Behind the carriage of a laser cutter a sheet hood, about 12 kg with its cable chains, needs a floor that also holds it; 150 a year. Datum is the middle of the carriage plate's rear face. Three M6 threads lie there at -60, 0 and 60 mm, 14 mm below the plate's top. The hood's inside faces are 148 mm to right and left and it ends 250 mm behind the datum; its M5 screws come in 23 mm above the plate's top, on the right at 33 and 218 mm behind, on the left at 28 and 88 mm. At one end of travel a chain 90 mm wide, centred 173 mm behind, rolls up through the left rear, as near as 122 mm to the middle. The weight may be taken as acting 125 mm behind. The plate is 24 mm thick. The hood's lower edge lies 4 mm above its top, for at both ends of travel the hood runs over a housing that begins 12 mm behind the datum and reaches to 1 mm below the plate's top.

The floor hangs from one edge, so that bend decides the thickness. If it carried all 120 N at 125 mm, the moment would be 15 N·m. A front flange 170 mm wide in 3 mm S235 then sees 59 MPa, a quarter of yield. The piece is laser cut, folded and zinc plated.

The front flange turns down over the carriage plate's rear face and takes the three M6 screws. Side flanges turn up 28 mm against the hood's inner faces. Clinch nuts in their 6.4 mm holes take the M5 screws, so the hood comes off from outside without a spanner within.

The left rear is cut away from 20 mm left of the middle and from 106 mm behind the plate. The chain's front edge passes 22 mm behind that cut. The left flange is short for the same reason. At the rear the floor stops 4 mm before the hood's end.

CAD program (build123d, mm):

```python
"""Hood floor. Open at the left rear, where the X chain rolls through.
x runs to the right, y to the rear and z up; the carriage plate's rear face is at y = 112, its middle at x = 0 and its top at z = 64."""

import math
from collections import defaultdict
from itertools import product as grid
from build123d import *

DOWN = (0, 0, -1)
LEFT = (-1, 0, 0)
RIGHT = (1, 0, 0)
BACK = (0, 1, 0)
CUT = Mode.SUBTRACT
CLEARANCE = {3: 3.4, 4: 4.5, 5: 5.5, 6: 6.6, 8: 9, 10: 11, 20: 22}
SHEET = 2
HEAVY_SHEET = 3
CLINCH_HOLE = {4: 5.4, 5: 6.4}


def pm(v, about=0):
    return (about - v, about + v)


def row(count, pitch, about=0):
    return tuple(about + (k - (count - 1) / 2) * pitch for k in range(count))


def spots(way, x, y, z):
    """Screw places on a grid; way is the side on which the heads lie."""
    return [Plane(p, z_dir=way).location for p in grid(*(v if isinstance(v, tuple) else (v,) for v in (x, y, z)))]


GUIDE = {30: (28, 26, 8, 80, 14, 14, 60, 45, 97, (40, 40), 10),
         25: (23, 22, 6, 60, 11, 13, 48, 40, 84, (35, 35), 8),
         20: (20, 17.5, 5, 60, 9.5, 9, 44, 30, 77, (32, 36), 6)}
CARRIAGE_HALF, SADDLE_Y, SADDLE_Z = 148, (-120, 112), GUIDE[25][7]
HOOD_Y = 362
HOOD_Z = (68, 423)
HOOD_FLOOR_SCREWS = spots(BACK, row(3, 60), SADDLE_Y[1] + HEAVY_SHEET, 50)
HOOD_SCREWS = {1: spots(RIGHT, CARRIAGE_HALF + SHEET, (145, 330), 87), -1: spots(LEFT, -CARRIAGE_HALF - SHEET, (140, 200), 87)}
X_CHAIN = (90, 50, 200)
X_CHAIN_Y = 285


def rod(d, z0, z1, at=(Location(),), mode=Mode.ADD):
    """A cylinder along the z axis of each place."""
    with Locations(*[p * Pos(0, 0, (z0 + z1) / 2) for p in at]):
        Cylinder(d / 2, abs(z1 - z0), mode=mode)


def oblong(u, v, r=0):
    return [(a, b, r) if r else (a, b) for a, b in ((u[0], v[0]), (u[1], v[0]), (u[1], v[1]), (u[0], v[1]))]


def drill(places, d, depth, start=0):
    """Holes that begin start below each screw's head."""
    rod(d, -start, -start - depth, places, CUT)


def clear(places, m, depth, start=0, sunk=0):
    """Clearance holes, with counterbores if the heads are sunk."""
    drill(places, CLEARANCE[m], depth, start)
    if sunk:
        rod({3: 6.5, 4: 8, 5: 10, 6: 11, 8: 15, 10: 18}[m], 0, sunk, places, CUT)


def folded(t, panels, inside, rounds=None):
    """Sheet metal from flat panels, each given by the sharp corners of one surface; the metal lies on the side of the first panel that faces inside.
    A panel is bent from the first one before it with which it shares an edge, at an inner radius of t or the outer one in rounds. Other shared edges are seams."""
    panels = [[Vector(p) for p in panel] for panel in panels]
    sides = lambda p: list(zip(p, p[1:] + p[:1]))
    normal = lambda p: sum((a.cross(b) for a, b in sides(p)), Vector()).normalized()

    def shared(p, q):
        for (i, (a, b)), (j, (c, d)) in grid(enumerate(sides(p)), enumerate(sides(q))):
            e = (b - a).normalized()
            low, high = sorted(((c - a).dot(e), (d - a).dot(e)))
            if max((c - a).cross(e).length, (d - a).cross(e).length) < 0.001 and min(high, (b - a).length) - max(low, 0) > 1:
                return i, j, e, (d - c).dot(e) > 0

    if normal(panels[0]).dot(Vector(inside)) > 0:
        panels[0].reverse()
    setback, bends = defaultdict(float), []
    for k, panel in enumerate(panels):
        neighbours = [m for m in range(k) if shared(panels[m], panel)]
        if neighbours and shared(panels[neighbours[0]], panel)[3]:
            panel.reverse()
        for m in neighbours:
            i, j, e, _ = shared(panels[m], panel)
            angle = math.atan2(normal(panels[m]).cross(normal(panel)).dot(e), normal(panels[m]).dot(normal(panel)))
            radius = (rounds or {}).get(k, 2 * t) - (t if angle < 0 else 0)
            if m == neighbours[0]:
                bends.append((m, i, k, j, e, angle, radius))
            setback[m, i] = setback[k, j] = (radius if m == neighbours[0] else t + 0.2) * math.tan(abs(angle) / 2)
    flats = []
    for k, panel in enumerate(panels):
        inward = [normal(panel).cross((b - a).normalized()) for a, b in sides(panel)]
        corners = []
        for i, corner in enumerate(panel):
            u, v, su, sv = inward[i - 1], inward[i], setback[k, (i - 1) % len(panel)], setback[k, i]
            corners.append(corner + (u * (su - sv * u.dot(v)) + v * (sv - su * u.dot(v))) / (1 - u.dot(v) ** 2))
        flats.append(corners)
    walls = [extrude(Face(Wire.make_polygon(flat)), t, dir=-normal(flat), mode=Mode.PRIVATE) for flat in flats]
    for m, i, k, j, e, angle, radius in bends:
        (a, b), (c, d), n = sides(flats[m])[i], sides(flats[k])[j], normal(flats[m])
        p, q = a + e * max(0, (d - a).dot(e)), a + e * min((b - a).dot(e), (c - a).dot(e))
        axis = Axis(p - n * math.copysign(radius, angle), e * math.copysign(1, angle))
        walls.append(revolve(Face(Wire.make_polygon([p, q, q - n * t, p - n * t])), axis, math.degrees(abs(angle)), mode=Mode.PRIVATE))
    add(walls)


def panel(x, y, z):
    """A rectangle square to the axis that has one value."""
    if not isinstance(x, tuple):
        return [(x, u, v) for u, v in oblong(y, z)]
    return [(u, y, v) for u, v in oblong(x, z)] if not isinstance(y, tuple) else [(u, v, z) for u, v in oblong(x, y)]


x, y, z, notch = CARRIAGE_HALF, SADDLE_Y[1], HOOD_Z[0] + HEAVY_SHEET, X_CHAIN_Y - X_CHAIN[0] / 2 - 22
with BuildPart() as piece:
    folded(HEAVY_SHEET, [[(3 - x, y, z), (x - 3, y, z), (x - 3, HOOD_Y - 4, z), (-20, HOOD_Y - 4, z), (-20, notch, z), (3 - x, notch, z)],
                         panel(pm(85), y, (SADDLE_Z, z)), panel(x - 3, (y + 10, HOOD_Y - 4), (z, z + 28)), panel(3 - x, (y + 10, notch), (z, z + 28))], DOWN)
    clear(HOOD_FLOOR_SCREWS, 6, HEAVY_SHEET)
    drill(HOOD_SCREWS[1] + HOOD_SCREWS[-1], CLINCH_HOLE[5], HEAVY_SHEET, SHEET)

result = piece.part
```
